Background: the last bending joint of a small robot arm. The body tilts in a fork about the y axis and holds the tool's own gearbox, whose axis points to −x. Both axes meet at the origin.

Requirements:
- Fork: inner faces at y = ±31.5.
- Tilt gearbox: output ring Ø36, end face at y = −12.5, eight M3 screws on a 29 circle.
- Opposite support: bearing 42 outside, 7 wide, ending at y = 30.5.
- Tool gearbox: Ø54, back face at x = −39, 17 long, six M3 on a 46 circle.
- Its shaft runs in a bearing 13 outside, 5 wide, between x = −21 and −26.
- A retainer between that bearing and the gearbox holds the bearing's outer ring: nose Ø12.9, flange Ø33 and 1.16 thick, with an O-ring 34 x 1.5 round it.
- A pair of mitre gears, 16 mm from the origin to their backs, meshes at the centre in grease, which is topped up yearly and must not leak.
- Peak torques: 18 N m in tilt, 12 N m at the tool.
- Both axes need a zero mark, and users fix a small bracket with two M3 screws.
- 1,500 a year, in the arm's colour.

Two crossing bores decide the form: a drum along the tilt axis with a round nose growing out of it, both 60 mm across. I cast it in A356 in a gravity die, as a solid piece, then machine it from five sides so that gears and bearings line up.

The gear room is 38 mm wide and open toward the 42 mm bearing, so the cross gear goes in from that side. A floor 3.5 mm thick remains at the other end for the tilt screws, which go in through the same room. Round the tool gearbox the nose keeps a 3 mm wall, 2 mm under its zero groove; six M3 threads behind it take the torque.

O-ring seats 1.2 mm deep lie at both gearbox faces. The eight tilt screws pass from the grease room to the joint outside their O-ring, so sealant goes under their heads. An M10 x 1 plug in the drum's back lets grease in without opening the joint. Grooves on drum and nose mark both zeros, and a flat pad on the neck has two M3 threads for a bracket.

CAD program (build123d, mm):

```python
"""Wrist body."""

import math
from collections import namedtuple
from functools import cache
from build123d import *

X, Y, Z = Vector(1, 0, 0), Vector(0, 1, 0), Vector(0, 0, 1)
DRAFT = 1  # degrees, on castings
LEAD_IN = 0.5
PRESS = 0.015
WARM_PRESS = 0.0005  # of its diameter, comes off a thin bearing's seat in aluminium, which then grips up to 70 degrees C; these bearings have C3 play
ZERO_MARK, ZERO_MARK_DEPTH = 2.5, 1  # a setting blade drops into the grooves on both sides of a joint at its zero
PITCH = {3: 0.5, 4: 0.7, 5: 0.8, 6: 1, 8: 1.25, 10: 1, 12: 1, 24: 1.5}
CLEAR = {3: 3.4, 4: 4.5, 5: 5.5, 6: 6.6, 8: 9}
DRILL_POINT = 140
WRIST_R, WRIST_SEAM_Y, WRIST_FAR_Y, WRIST_FLOOR_Y = 30, -14, 30.5, -9
BAND_Y, BAND_STEP = 13, 0.3  # the drum's middle band stands proud of its far end
NOSE_BACK, NOSE_FRONT, NOSE_EDGE_R = -33, -59.5, 2.5
NECK_PAD_HALF, NECK_PAD_Z, NECK_THREADS = 9.5, 21, [(-28.5, -5.5), (-28.5, 5.5)]
J6_SEAT = -39
GREASE_PLUG = 10
GREASE_PLUG_SEAT = 26.5
O_RING_CORD = 1.5
O_RING_GROOVE = 1.2
O_RING_WIDTH = 2
MINI_OD = 54
MINI_PCD = 46
MINI_OUT_D = 36
MINI_OUT_PCD = 29
MINI_BACK_O_RING = 34
MINI_OUT_O_RING = 9
J6_BEARING_X = -26


def polar(radius, angle):
    return radius * math.cos(math.radians(angle)), radius * math.sin(math.radians(angle))


def bolt_circle(pcd, count, start=0, centre=(0, 0)):
    spots = [polar(pcd / 2, start + 360 * k / count) for k in range(count)]
    return [(centre[0] + u, centre[1] + v) for u, v in spots]


def at_x(x, spots):
    return [Vector(x, y, z) for y, z in spots]


def at_y(y, spots):
    return [Vector(x, y, z) for x, z in spots]


def at_z(z, spots):
    return [Vector(x, y, z) for x, y in spots]


def frame(origin, z_dir, x_dir=None):
    return Plane(origin, x_dir or (Y if abs(z_dir.X) > 0.5 else X), z_dir).location


def outline(corners, radius=0):
    turning = sum(a[0] * b[1] - b[0] * a[1] for a, b in zip(corners, corners[1:] + corners[:1]))
    with BuildSketch() as shape:
        Polygon(*(corners if turning > 0 else corners[::-1]), align=None)
        if radius:
            fillet(shape.vertices(), radius)
    return shape.sketch


def oblong(u0, u1, v0, v1, radius=0):
    return outline([(u0, v0), (u1, v0), (u1, v1), (u0, v1)], radius)


def discs(d, spots=((0, 0),)):
    with BuildSketch() as shape:
        with Locations(*spots):
            Circle(d / 2)
    return shape.sketch


ADD, CUT, KEEP = Mode.ADD, Mode.SUBTRACT, Mode.INTERSECT


def extrude_x(sketch, x0, x1, mode=ADD):
    extrude(Plane.YZ.offset(min(x0, x1)) * sketch, abs(x1 - x0), dir=X, mode=mode)


def extrude_y(sketch, y0, y1, mode=ADD):
    extrude(Plane.XZ.offset(-min(y0, y1)) * sketch, abs(y1 - y0), dir=Y, mode=mode)


def drafted(sketch, half, mode=ADD, parting=Plane.XZ):
    extrude(parting * sketch, half, both=True, taper=DRAFT, mode=mode)


def broken(profile, size=LEAD_IN):
    """A turned profile of (diameter, z) corners, counter-clockwise, as (radius, z) with its outside corners chamfered."""
    corners, out = [Vector(d / 2, z) for d, z in profile], []
    for before, here, after in zip(corners[-1:] + corners, corners, corners[1:] + corners[:1]):
        a, b = here - before, after - here
        if size and here.X and a.normalized().cross(b.normalized()).Z > 0.99:
            edge = min(size, 0.3 * a.length, 0.3 * b.length)
            out += [here - a.normalized() * edge, here + b.normalized() * edge]
        else:
            out.append(here)
    return [(p.X, p.Y) for p in out]


def turned(profile, edge=LEAD_IN, mode=ADD):
    revolve(Plane.XZ * outline(broken(profile, edge)), Axis.Z, mode=mode)


def tube(bore, outside, z0, z1):
    return [(bore, z0), (outside, z0), (outside, z1), (bore, z1)]


Feature = namedtuple("Feature", "name kind size depth out points")


def tap_drill(d):
    return round(d - PITCH[d] + 0.001, 1)


def through(d, thickness):
    """The depth of a thread that is tapped right through."""
    return thickness + 2 * PITCH[d]


@cache
def hole_shape(kind, d, depth):
    with BuildPart() as hole:
        if kind in ("tap", "drill"):
            core, end = (tap_drill(d), depth + 2 * PITCH[d]) if kind == "tap" else (d, depth)
            point = core / 2 / math.tan(math.radians(DRILL_POINT / 2))
            turned([(0, -end - point), (core, -end), *([(core, -depth), (d, -depth)] if kind == "tap" else []), (d, 0), (0, 0)], 0)
        elif kind == "ream":
            turned([(0, -depth - 1 - d / 2 / math.tan(math.radians(DRILL_POINT / 2))), (d - 0.2, -depth - 1), (d - 0.2, -depth), (d, -depth), (d, 0), (0, 0)], 0)
        elif kind == "bore":
            turned([(0, -depth), (d, -depth), (d, -LEAD_IN), (d + 2 * LEAD_IN, 0), (0, 0)], 0)
        else:
            turned(tube(0, d, -depth, 0), 0)
    return hole.part


def machine(features):
    for f in features:
        if f.kind == "face":
            split(bisect_by=Plane(f.points[0], z_dir=f.out), keep=Keep.BOTTOM)
        elif f.kind == "pocket":
            extrude(f.points * f.size, f.depth, dir=-f.out, mode=CUT)
        else:
            add([frame(p, f.out) * hole_shape(f.kind, f.size, f.depth) for p in f.points], mode=CUT)


def zero_mark(axis, start, end, out, depth=ZERO_MARK_DEPTH):
    start, end = Vector(start), Vector(end)
    with BuildSketch() as groove:
        SlotCenterToCenter((end - start).length, ZERO_MARK)
    return Feature(f"zero mark of J{axis}", "pocket", groove.sketch, depth, out, Plane((start + end) / 2, end - start, out))


MINI_OUT_BOLTS = [spot for k, spot in enumerate(bolt_circle(MINI_OUT_PCD, 10)) if k % 5]


@cache
def wrist_casting():
    with BuildPart() as casting:
        extrude_x(discs(2 * WRIST_R), -70, -30)
        drafted(oblong(NOSE_FRONT - 2, NOSE_BACK, -40, 40), 40, KEEP, Plane.XY)
        fillet(casting.edges().filter_by(GeomType.LINE, reverse=True).filter_by(lambda edge: edge.center().X > NOSE_BACK - 1), NOSE_EDGE_R)
        with BuildPart():
            extrude_y(discs(2 * WRIST_R), -20, BAND_Y)
            extrude_y(discs(2 * (WRIST_R - BAND_STEP)), BAND_Y, 40)
            drafted(oblong(-40, 40, WRIST_SEAM_Y - 2, WRIST_FAR_Y + 2), 40, KEEP, Plane.XY)
        drafted(oblong(NOSE_BACK - 3, -15, WRIST_SEAM_Y + 1, 17), 17, ADD, Plane.XY)
        extrude(oblong(NOSE_BACK - 3, -15, -NECK_PAD_HALF, NECK_PAD_HALF), NECK_PAD_Z, taper=DRAFT)
    return casting.part


def wrist_features():
    return [
        Feature("far face", "face", None, 2, Y, [Y * WRIST_FAR_Y]),
        Feature("gear room", "recess", 38, WRIST_FAR_Y - WRIST_FLOOR_Y, Y, [Y * WRIST_FAR_Y]),
        Feature("thin bearing seat", "bore", 42 * (1 - WARM_PRESS), 7, Y, [Y * WRIST_FAR_Y]),
        Feature("near face", "recess", 2 * WRIST_R + 2, 2, -Y, [Y * (WRIST_SEAM_Y - 2)]),
        Feature("J5 reducer pilot", "bore", MINI_OUT_D, 1.5, -Y, [Y * WRIST_SEAM_Y]),
        Feature("O-ring seat", "recess", MINI_OUT_O_RING + 2 * O_RING_WIDTH, O_RING_GROOVE, -Y, [Y * (WRIST_SEAM_Y + 1.5)]),
        Feature("output screws", "drill", CLEAR[3], 6, -Y, at_y(WRIST_SEAM_Y, MINI_OUT_BOLTS)),
        Feature("nose face", "face", None, 2, -X, [X * NOSE_FRONT]),
        Feature("J6 reducer bore", "bore", MINI_OD, J6_SEAT - NOSE_FRONT, -X, [X * NOSE_FRONT]),
        Feature("shaft hole", "drill", 11, 22, -X, [X * J6_SEAT]),
        Feature("seat of the retainer and its O-ring", "recess", MINI_BACK_O_RING + 2 * O_RING_CORD, O_RING_GROOVE, -X, [X * J6_SEAT]),
        Feature("686 bearing seat", "bore", 13 - PRESS, J6_BEARING_X + 5 - J6_SEAT - O_RING_GROOVE, -X, [X * (J6_SEAT + O_RING_GROOVE)]),
        Feature("J6 reducer screws", "tap", 3, through(3, 6), -X, at_x(J6_SEAT, bolt_circle(MINI_PCD, 6))),
        Feature("threads for a user bracket", "tap", 3, 5, Z, at_z(NECK_PAD_Z, NECK_THREADS)),
        Feature("grease plug seat", "flat", 16, WRIST_R - GREASE_PLUG_SEAT, X, [X * WRIST_R]),
        Feature("grease plug", "tap", GREASE_PLUG, through(GREASE_PLUG, 8), X, [X * GREASE_PLUG_SEAT]),
        zero_mark(5, (0, WRIST_SEAM_Y - 1, WRIST_R), (0, -6, WRIST_R), Z),
        zero_mark(6, (NOSE_FRONT - 1, 0, WRIST_R), (NOSE_BACK + 1, 0, WRIST_R), Z),
    ]


with BuildPart() as wrist:
    add(wrist_casting())
    machine(wrist_features())

result = wrist.part
```
